The lid and side walls of a robot's control box are 3 mm sheet, too thin to hold threads. Near the middle of each side wall, this part joins wall and lid. On one side it also holds a camera mast's foot, on the other just the lid.

Requirements, measured from the part's own middle along the wall:
- wall: 4.5 mm holes at 9 mm either side, 8 mm below the lid's underside;
- lid: 4.5 mm holes 8 mm in from the wall's inner face, at 18 mm either side under the mast, or one at 0 on the other side;
- one design for both places;
- the mast and camera weigh about 0.2 kg and put 0.35 N m on the foot when the robot is on a wall;
- ten a year.

The part gives two thin sheets a common corner with real threads in it. It is a bar of 6061-T6, 16 x 16 x 56 mm, milled square so that it also holds the lid at right angles to the wall. With 16 mm sides, both rows of holes fall on the middle of their faces.

Three M4 threads run down through it, at 0 and 18 mm either side, so the same block serves the mast and the plain lid. Two more run across at 9 mm either side. They pass between the upright ones with 5 mm of metal left, so no screw can meet another.

All threads go right through, which makes them easy to tap and lets the block be fitted either way up. With the robot heading up the wall, the mast's 0.35 N m over the 36 mm between its screws is about 10 N. With the robot heading across the wall, the mast tips over the long edge of its 18 mm wide foot, only 9 mm from the screws, and the two share about 39 N. That is still little for M4 threads 16 mm deep, so the length follows from the hole spacing and not from strength.

The model, in OpenSCAD:

```openscad
// Lid block.

$fn = 96;

POST = 16;
LID_BLOCK_L = 56;
LID_BLOCK_SCREW_Y = [-9, 9];
FOOT_SCREW_Y = [-18, 18];
eps = 0.01;

// A hole through the post, along z.
module hole(d) {
    cylinder(d = d, h = POST + 2 * eps, center = true);
}

difference() {
    cube([POST, LID_BLOCK_L, POST], center = true);

    for (y = concat([0], FOOT_SCREW_Y))
        translate([0, y, 0])
            hole(4);

    for (y = LID_BLOCK_SCREW_Y)
        translate([0, y, 0])
            rotate([0, 90, 0])
                hole(4);
}
```
